- Carries torque from a sealed gearmotor to a pinion outside the body of a pool robot.
- Datum: the tip of the gearmotor's shaft; distances run outward along the axis.
- Gearmotor shaft: 8 diameter, with two flats 6 apart from -10.5 to 0. Its seal boss ends at -13.2.
- The body's wall has an 18 mm hole, from about 0 to 3.
- Pinion: hexagon bore, 14.1 across flats at its outer end, lying from 25 to 41.8. Its journal turns in a flanged bush fixed in a side frame, from 25 to 33.3, bore 20.3.
- The shaft must hold itself and the pinion in that bush.
- Free room ends at 48.5.
- Motor and bush may lie 0.5 out of line.
- 3.5 N m at a stall; chlorinated or salt water. 30,000 a year.

The pinion's bore asks for a 14 mm hexagon, which can be bought as bar. In 316 it stands salt water. It is sawn, faced to 57 mm, then grooved, drilled and broached.

Its inner end has a socket of 8.15 x 6.15 mm, 10.5 deep, for the motor's flats. The 0.15 mm of play lets the shaft tilt and follow the bush instead of loading the motor's bearings and seals. The thinnest wall round the socket is about 2.5 mm. A 6.1 mm hole, 14 deep, is drilled first. Beyond the socket it has room for 100 mm³ of chips, but the broach cuts out some 200 mm³, so it goes in by steps and the chips are cleared between them.

Two grooves, 12 mm at the bottom, take standard clips: one inside the bush, one outside the pinion. Together they trap bush and pinion, so nothing needs a screw. At the inner groove, 3.5 N m gives 16 x 3,500 / (π x 12³) = 10 MPa in shear.

The outer end is chamfered to start the pinion, and stops 1 mm short of the free room's end.

The inner end stops 1 mm short of the shoulders where the motor's flats begin. The clips let the shaft move 0.75 mm inward: without that gap it would push on the motor's bearings.

CAD program (CadQuery, mm):

```python
"""Drive shaft. Hexagon bar with a socket for the gearmotor's two flats. It floats on them, and follows the pinion's bush up to 0.6 out of line; two clips hold it in that bush.
z runs outward along the axis; the brief's datum, the tip of the gearmotor's shaft, is at z = 133.5."""

import math
import cadquery as cq

PIN_AF = 14
BUSH_X0 = 158.5
GEAR_X = 167.3
GEAR_W = 8
SHAFT_D = 8
SHAFT_FLAT = 3
DRIVE_SHAFT_X, MOTOR_SHAFT_X, SHAFT_END = 124, 133.5, 181  # its inner end stays 1 clear of the shoulders where the motor's flats begin
CLIP_D, CLIP_T, CLIP_W = 12, 1.3, 1.35  # DIN 6799
CLIP_XS = (BUSH_X0 - 0.3 - CLIP_T, GEAR_X + GEAR_W + 0.2)  # inside the bush, and outside the pinion
COUPLING = (SHAFT_D + 0.15, 2 * SHAFT_FLAT + 0.15, 1.5)  # socket for the gearmotor's two flats: length, width, corner
COUPLING_DEPTH, COUPLING_DRILL, COUPLING_DRILL_DEPTH = MOTOR_SHAFT_X - DRIVE_SHAFT_X + 1, 6.1, 14
FRONT = "XZ"


def turned(points):
    """A profile of (radius, z) points, revolved about the shaft's axis."""
    return cq.Workplane(FRONT).polyline(points).close().revolve(360, (0, 0, 0), (0, 1, 0))


def rect(x0, x1, y0, y1):
    return [(x0, y0), (x1, y0), (x1, y1), (x0, y1)]


inner_end = cq.Workplane("XY", origin=(0, 0, DRIVE_SHAFT_X))

shaft = inner_end.polygon(6, PIN_AF / math.cos(math.radians(30))).extrude(SHAFT_END - DRIVE_SHAFT_X)

for x in CLIP_XS:
    shaft = shaft.cut(turned(rect(CLIP_D / 2, 10, x, x + CLIP_W)))
shaft = shaft.cut(
    turned([(PIN_AF / 2 - 0.5, SHAFT_END), (PIN_AF / 2 + 1.5, SHAFT_END - 2), (PIN_AF / 2 + 1.5, SHAFT_END)])
)

# drilled hole, with a chamfer of 0.5 at its mouth
drill_r = COUPLING_DRILL / 2
drill = turned([
    (0, DRIVE_SHAFT_X),
    (drill_r + 0.5, DRIVE_SHAFT_X),
    (drill_r, DRIVE_SHAFT_X + 0.5),
    (drill_r, DRIVE_SHAFT_X + COUPLING_DRILL_DEPTH),
    (0, DRIVE_SHAFT_X + COUPLING_DRILL_DEPTH),
])

length, width, corner = COUPLING
socket = (
    inner_end
    .rect(length, width)
    .extrude(COUPLING_DEPTH)
    .edges("|Z")
    .fillet(corner)
)

result = shaft.cut(drill).cut(socket)
```
